- One side of a spraying drone's landing gear: two legs and what they stand on. 1,000 a year.
- Datum: the ground, and the middle between the legs.
- Each leg ends in a socket for 25 mm tube under the deck. The socket's axis meets the deck 505 mm up and 227 mm from the middle. Downward, each leg leans 14° away from the other, and both lean out 8.7° sideways.
- The tube stops 6 mm below the deck; a level M4 bolt crosses it 40 mm down the leg, square to the leg.
- A brace's sleeve, also for 25 mm tube, sits on each leg 147 mm up, with an M4 cross bolt 16 mm further down the leg. The brace runs level from the leg's axis to a point midway between the two legs and 213 mm inboard; the bolt is square to both leg and brace.
- A full landing at 2 g puts 360 N on each foot.
- Must not rock on 15 mm humps in rough, wet ground.

One tube can be both legs and the runner, which leaves no joint near the ground. Legs and runner lie in one leaning plane, so every bend does too.

I use 25 x 1.5 mm 6061 tube, bent in the softer T4 state at a 75 mm radius, three diameters, and aged to T6 afterwards. The cross holes are drilled last, so the bends can't shift them.

The runner's middle is raised by 19 mm over a length of about 200 mm. The skid then stands near its two ends, and a 15 mm hump between them doesn't touch.

The ground can push up to about 125 mm inward of the leg at the brace's bolt. That gives 360 N x 0.125 m = 45 N m, or some 100 MPa with the bolt hole counted as lost section. Aged tube yields at more than twice that.

The part in build123d (millimetres):

```python
"""Skid, drawn upright in its own plane; in place it leans 8.7 degrees. The origin is midway between the legs, level with the tube's axis at the feet, 12.5 mm above the ground."""

import math
from build123d import *

ARM_Z = 538  # axes of the side arms above the floor
PLATE_T, FRAME_GAP = 3, 60
DECK_LOW = ARM_Z - FRAME_GAP / 2 - PLATE_T
GEAR_Y, LEG_TOP, LEG_LEAN, LEG_RAKE = 35, (158, 227), 8.7, 14
SKID_D, SKID_WALL, SKID_BEND = 25, 1.5, 75
ARCH_HALF, ARCH_RISE, ARCH_SLOPE = 110, 19, 14
SOCKET_STOP = 6
SOCKET_BOLT_Z = -40
BRACE_Z = 147
TEE_BOLT_Z = -16
CLEAR = {3: 3.4, 4: 4.5, 5: 5.5, 6: 6.6}
UP = Vector(0, 0, 1)
FOOT = (Align.CENTER, Align.CENTER, Align.MIN)
CUT = Mode.SUBTRACT


def sin(degrees):
    return math.sin(math.radians(degrees))


def cos(degrees):
    return math.cos(math.radians(degrees))


def tan(degrees):
    return math.tan(math.radians(degrees))


def spot(frame, x=0, y=0, z=0):
    """A point of a frame, in the frame's parent."""
    return (frame * Pos(x, y, z)).position


def way(frame, x=0, y=0, z=0):
    """A direction of a frame, in the frame's parent."""
    return spot(frame, x, y, z) - frame.position


def facing(at, along):
    """A frame whose Z points along a direction."""
    return Plane(origin=at, z_dir=along).location


CORNERS = [(1, 1), (1, -1), (-1, -1), (-1, 1)]
LEG_SLOPE = (tan(LEG_LEAN), tan(LEG_RAKE) / cos(LEG_LEAN))
SKID_H = (DECK_LOW - SKID_D / 2) / cos(LEG_LEAN)
SKIDS = [Pos(0, GEAR_Y, 0) * Rot(0, 0, turn) * Pos(LEG_TOP[0] + SKID_H * sin(LEG_LEAN), 0, SKID_D / 2) * Rot(0, -LEG_LEAN, 0) for turn in (0, 180)]
CROSS = Pos(0, GEAR_Y, BRACE_Z)


def leg_point(corner, z):
    """Where a leg's axis passes a height."""
    return Vector(corner[0] * (LEG_TOP[0] + LEG_SLOPE[0] * (DECK_LOW - z)), GEAR_Y + corner[1] * (LEG_TOP[1] + LEG_SLOPE[1] * (DECK_LOW - z)), z)


def leg_frame(corner, z, toward):
    """Z up the leg, X on the side of a direction."""
    up = (leg_point(corner, DECK_LOW) - leg_point(corner, 0)).normalized()
    return Plane(origin=leg_point(corner, z), x_dir=toward - up * toward.dot(up), z_dir=up).location


SOCKETS = [leg_frame(c, DECK_LOW, UP) for c in CORNERS]
TEES = [leg_frame(c, BRACE_Z, CROSS.position - leg_point(c, BRACE_Z)) for c in CORNERS]


def both_sides(half):
    """A symmetric outline from its +x half."""
    return [*half, *[(-p[0], *p[1:]) for p in reversed(half)]]


def rod(at, along, d, length, mode=Mode.ADD):
    with Locations(facing(at, along)):
        Cylinder(d / 2, length, align=FOOT, mode=mode)


def bore(at, along, d, length):
    rod(at, along, d, length, CUT)


def skid_corners():
    """The skid's centre line in its own plane, as (y, z) corners from the rear leg's top to the front one's."""
    foot = LEG_TOP[1] + SKID_H * tan(LEG_RAKE)
    top = (LEG_TOP[1] + SOCKET_STOP * sin(LEG_RAKE), SKID_H - SOCKET_STOP * cos(LEG_RAKE))
    return both_sides([top, (foot, 0), (ARCH_HALF + ARCH_RISE / tan(ARCH_SLOPE), 0), (ARCH_HALF, ARCH_RISE)])


def skid_holes():
    """Entry and direction of the cross holes for the sockets and tees."""
    frames = [SKIDS[0].inverse() * frame * Pos(0, 0, z) for frames, z in ((SOCKETS, SOCKET_BOLT_Z), (TEES, TEE_BOLT_Z)) for frame in frames[:2]]
    return [(spot(f, y=-SKID_D / 2), way(f, y=1)) for f in frames]


with BuildPart() as skid:
    with BuildLine(Plane.YZ) as line:
        FilletPolyline(*skid_corners(), radius=SKID_BEND)
    path = line.wires()[0]
    with BuildSketch(Plane(origin=path @ 0, x_dir=(1, 0, 0), z_dir=path % 0)):
        Circle(SKID_D / 2)
        Circle(SKID_D / 2 - SKID_WALL, mode=CUT)
    sweep(path=path)
    for at, along in skid_holes():
        bore(at - along, along, CLEAR[4], SKID_D + 2)

result = skid.part
```
